A 2.8 mm steel crank shaft lies in a slotted bearing post, and something must stop it from being pulled out toward the handle. That is this part's whole job.

It goes on over the shaft's tip, which has a 0.3 mm chamfer. Measure from its face toward the post: the post stands 0.1 mm away, and its slot is 2.9 mm wide and open at the top. The shaft's tip is 4.5 mm the other way and bears on a fixed stop, which the part must not touch. Around the shaft there is room for 8 mm diameter. The pull is at most 2 N, and the face rubs on the post only when the crank is turned backward. In assembly, a chisel can raise two opposite barbs on the shaft, each 1 mm wide, 0.7 mm long and 0.6 mm high. Indoors; 500,000 a year.

Pressed on a smooth shaft, a plastic ring could creep, so this one is gripped and also locked. It is moulded in acetal, which stretches over the shaft and rubs quietly on the post.

The bore is 2.72 mm, 0.08 mm under the shaft, and holds the collar in place until it is staked. At 4.6 mm outside, it overlaps the 2.9 mm slot by 0.85 mm on each side. It is 3.8 mm long, which leaves 0.7 mm to the shaft's tip.

A slit 1.2 mm wide and 2.2 mm long crosses the end away from the post. The two barbs stand up in it and bear on its floor. With 0.6 mm² on each barb, a 2 N pull gives under 2 MPa. The slit opens along the mould's pull and the outside tapers by 1°, so a plain two-part mould is enough.

The part in OpenSCAD (millimetres):

```openscad
// Collar. Thrust face on z = 0, slit at the other end.

$fn = 96;

DRAFT = 1;
WIRE_D = 2.8;
COLLAR_D = 4.6;
COLLAR_L = 3.8;
COLLAR_SLIT_W = 1.2;
COLLAR_SLIT_L = 2.2;
COLLAR_GRIP = 0.08;
SLOPE = tan(DRAFT);
eps = 0.01;

module slit() {
    translate([0, 0, COLLAR_L])
        cube([COLLAR_D, COLLAR_SLIT_W, 2 * COLLAR_SLIT_L], center = true);
}

module collar() {
    difference() {
        cylinder(h = COLLAR_L, r1 = COLLAR_D / 2, r2 = COLLAR_D / 2 - COLLAR_L * SLOPE);
        translate([0, 0, -eps])
            cylinder(h = COLLAR_L + 2 * eps, d = WIRE_D - COLLAR_GRIP);
        slit();
    }
}

collar();
```
